The splayed legs of a cargo drone need a tie that stops them spreading on a hard landing. Their axes are 437.5 mm apart at the tie's height, each leg is 25 mm thick, and a clamp on each grips a round tie of 16 mm, with 4 mm locating pegs that enter it from both sides, 368 mm apart along its length. A 3 g landing on one leg puts about 370 N along the tie, people may knock it in the middle with 200 N, it gets wet, and 2,000 are needed a year.

The clamps set the outside diameter, which leaves wall, length and material. A drawn 6061-T6 tube, sawn and drilled, needs no tooling of its own, and anodising protects it from the wet.

With a 1.5 mm wall the section modulus is 227 mm³. A 200 N knock at mid-span bends it with at most 200 × 408 / 4 = 20 N m, or 90 MPa, well inside the alloy's strength. The landing load is minor by comparison: the area is 68 mm², so 370 N gives about 5 MPa, and a pin-ended tube this long buckles only at some 7 kN.

The length is 408 mm, which leaves over 1 mm between each end and its leg, and 20 mm from each peg to the tube's end. The peg holes are 4.8 mm and go right through, so pegs enter from both sides and the small play takes up scatter in the legs.

The part in FreeCAD (millimetres):

```python
"""Front brace."""

import FreeCAD as App
import Part
from FreeCAD import Vector

BRACE_D, BRACE_WALL = 16, 1.5
PEG_HOLE = 4.8
BRACE_PEG = 20

length = 408

tube = Part.makeCylinder(BRACE_D / 2, length).cut(Part.makeCylinder(BRACE_D / 2 - BRACE_WALL, length))

# The peg holes go through both walls
for z in (BRACE_PEG, length - BRACE_PEG):
    tube = tube.cut(Part.makeCylinder(PEG_HOLE / 2, BRACE_D + 2, Vector(BRACE_D / 2 + 1, 0, z), Vector(-1, 0, 0)))

result = tube
Part.show(result)
```
